- Joins five battery cells in parallel, and that group in series to the five cells in the row above.
- Cells: 21700 size, 22.4 mm apart both ways, in two rows of five. One row shows its plus caps, 9 mm across and 0.6 mm proud of the can's rim, which has an insulating ring. The other row shows flat minus ends.
- Current from row to row: 21 A in steady flight, 32 A for longer climbs, 61 A for seconds.
- Other conductors begin 15.4 mm from the outer cells' centres. Keep at least 5 mm away.
- The battery's case is 3.6 mm beyond the cell ends, and thin sense wires share that space.
- The drone shakes in flight.
- 400 a year.

Up to 61 A has to cross a short gap in very little depth. Copper carries it in 0.2 mm, where nickel, with four times the resistance, would need 0.8 mm. The strap is laser-cut from foil and welded to the cells.

It measures 103.6 x 36.4 mm, so it ends 7 mm beyond the outer cells' centres and stays 8.4 mm from the next conductor. Four 12 mm holes lie between the cells. The copper left between the rows is 55.6 mm wide, or 11 mm²: 2.9 A/mm² at 32 A, and 5.5 for the short peak.

Copper also conducts the welding current well, which tends to run from one electrode to the other through the foil. A 7 x 1.2 mm slot at each cell lies between the two electrodes and sends the current down through the cell's end.

The part in FreeCAD (millimetres):

```python
"""Link strap."""

import FreeCAD as App
import Part
from FreeCAD import Vector

CELL_PITCH = 22.4
CELL_COLUMNS = 10
STRAP_T, STRAP_W, STRAP_TAB = 0.2, 14, (25, 16)
columns = CELL_COLUMNS // 2
rows = 2
tab = False


def rounded_plate(length, width, radius, y=0):
    plate = Part.makeBox(length, width, STRAP_T, Vector(-length / 2, y - width / 2, 0))
    corners = [e for e in plate.Edges if e.BoundBox.ZLength > STRAP_T / 2]
    return plate.makeFillet(radius, corners)


def slot(length, width):
    r = width / 2
    x = length / 2 - r
    wire = Part.Wire([
        Part.LineSegment(Vector(-x, -r, 0), Vector(x, -r, 0)).toShape(),
        Part.Arc(Vector(x, -r, 0), Vector(x + r, 0, 0), Vector(x, r, 0)).toShape(),
        Part.LineSegment(Vector(x, r, 0), Vector(-x, r, 0)).toShape(),
        Part.Arc(Vector(-x, r, 0), Vector(-x - r, 0, 0), Vector(-x, -r, 0)).toShape(),
    ])
    return Part.Face(wire).extrude(Vector(0, 0, STRAP_T))


bus = rounded_plate((columns - 1) * CELL_PITCH + STRAP_W, (rows - 1) * CELL_PITCH + STRAP_W, 3)
if tab:
    bus = bus.fuse(rounded_plate(*STRAP_TAB, 2, y=-STRAP_TAB[1] / 2 - 2)).removeSplitter()

cuts = []
weld_slot = slot(7, 1.2)  # sends the welding current through the cell's end
for i in range(columns):
    for j in range(rows):
        x = (i - (columns - 1) / 2) * CELL_PITCH
        y = (j - (rows - 1) / 2) * CELL_PITCH
        cuts.append(weld_slot.translated(Vector(x, y, 0)))
if rows > 1:
    for i in range(columns - 1):
        x = (i - (columns - 2) / 2) * CELL_PITCH
        cuts.append(Part.makeCylinder(6, STRAP_T, Vector(x, 0, 0)))

result = bus.cut(cuts)
Part.show(result)
```
